- Job: floor and roof of a small robot car's chassis, the two set 24 mm apart. 4,000 a year, two per car.
- Datum: plate centre, x left, y rearward, mm.
- Motor brackets: two tabs each, 5.2 × 1.5, at x = ±22.5, y = -8.9 and 0.9.
- Spacers between the plates, M3: (0, -47) and (±25.6, 38.6).
- Caster on the lower plate, M3 stem: (0, 47).
- Deck posts on the upper plate, 2.85 mm screws with 7 mm washers: (±25.6, -38.6) and (33.2, 33.2).
- Tyres: inner faces at x = ±47.3, beside the plate from the front to y = 4.
- Motor wires, 1.2 mm thick, pass the upper plate near (16, 16).
- Load: a wall strike puts about 2 N m on each post's foot.
- Schools add their own parts with M3 screws.
- Indoor use, handled by pupils.

One plate that carries both sets of holes can serve as floor and roof, so there is one part to cut and stock. It is laser cut from 1.5 mm sheet, tumbled and anodised.

The post load picks the alloy. If 20 mm of plate width carries 2 N m, the stress is 6 × 2000/(20 × 1.5²) = 267 MPa. 6061-T6 yields at about 275, so this has to be tested.

A 100 mm circle leaves 1.4 mm outside the 3.2 holes at radius 47. Flats 85 apart clear the tyres by 4.8 on each side. Four curved slots near the rim end exactly at the spacer and front post positions, and added parts can slide along the rest; the posts' washers bridge the 3.2 slot.

The tab slots are 0.15 larger than the tabs each way. The left one of two crosses passes the motor wires; the other is spare. The remaining M3 holes and slots are for added parts, and there is a 24 × 12.3 window near the front.

The part in build123d (millimetres):

```python
"""Chassis plate."""

from build123d import *

SIDES = (-1, 1)
M3_CLEAR = 3.2
PLATE_D = 100
PLATE_W = 85
PLATE_T = 1.5
PLATE_CORNER = 2
BRACKET_X, BRACKET_Y, BRACKET_W, BRACKET_TAB, TAB_PLAY = 22.5, -4, 15, 5.2, 0.15
RIM_HOLE_R, RIM_SLOT_R, RIM_SLOT_FROM, RIM_SLOT_TO = 47, 46.3, 9, 33.5
CENTRE_HOLE, WINDOW_AT, WINDOW, SERVO_HOLE, SERVO_PITCH = 15, (5, -31), (24, 12.3), 2, 28
CROSS_AT, CROSS_ALONG, CROSS_ACROSS = (16, 16.2), (5.3, 18), (15, 6)
PAIRED_HOLES = [(33, 12.5), (33, -12.5), (26.6, 16.2), (5.4, 16.2), (23.6, 8.4), (8.5, 8.4), (15, 0), (8, -20.4), (20, -20.4)]
SINGLE_HOLES = [(0, 40.3), (0, -40.3), (-23.4, 31.3), (25, 32)]
PLATE_SLOTS = [(0, 23, 20), (10, 32.8, 14.5), (-10, 32.8, 14.5), (0, -17, 10), (10, -12.6, 9.6), (-10, -12.6, 9.6)]  # x, y, length
STRAP_SLOTS = [(38.2, 3, 12.4), (26.6, 3.6, 7.6)]  # x, width, length

with BuildPart() as plate:
    with BuildSketch() as blank:
        Circle(PLATE_D / 2)
        Rectangle(PLATE_W, PLATE_D + 1, mode=Mode.INTERSECT)
        fillet([v for v in blank.vertices() if abs(v.Y) > 1], PLATE_CORNER)
    extrude(amount=PLATE_T)
    with BuildSketch():
        Circle(CENTRE_HOLE / 2)
        with Locations(WINDOW_AT):
            Rectangle(*WINDOW)
            with GridLocations(SERVO_PITCH + 1, 0, 2, 1):
                Circle(SERVO_HOLE / 2)
        with Locations(*[(side * CROSS_AT[0], CROSS_AT[1]) for side in SIDES]):
            Rectangle(*CROSS_ALONG)
            Rectangle(*CROSS_ACROSS)
        for start in (90 + RIM_SLOT_FROM, 90 - RIM_SLOT_TO, 270 + RIM_SLOT_FROM, 270 - RIM_SLOT_TO):
            with BuildLine(mode=Mode.PRIVATE):
                arc = CenterArc((0, 0), RIM_SLOT_R, start, RIM_SLOT_TO - RIM_SLOT_FROM)
            SlotArc(arc, M3_CLEAR)
        for x, y, length in PLATE_SLOTS:
            with Locations((x, y)):
                SlotOverall(length, M3_CLEAR, rotation=90)
        for x, width, length in STRAP_SLOTS:
            with GridLocations(2 * x, 0, 2, 1):
                RectangleRounded(width, length, 0.5)
        with Locations((0, BRACKET_Y)), GridLocations(2 * BRACKET_X, BRACKET_W - BRACKET_TAB, 2, 2):
            Rectangle(PLATE_T + TAB_PLAY, BRACKET_TAB + TAB_PLAY)
        with PolarLocations(RIM_HOLE_R, 2, 90):
            Circle(M3_CLEAR / 2)
        with PolarLocations(RIM_HOLE_R, 4, 45):
            Circle(M3_CLEAR / 2)
        with Locations(*SINGLE_HOLES, *[(side * x, y) for side in SIDES for x, y in PAIRED_HOLES]):
            Circle(M3_CLEAR / 2)
    extrude(amount=PLATE_T, mode=Mode.SUBTRACT)

result = plate.part
```
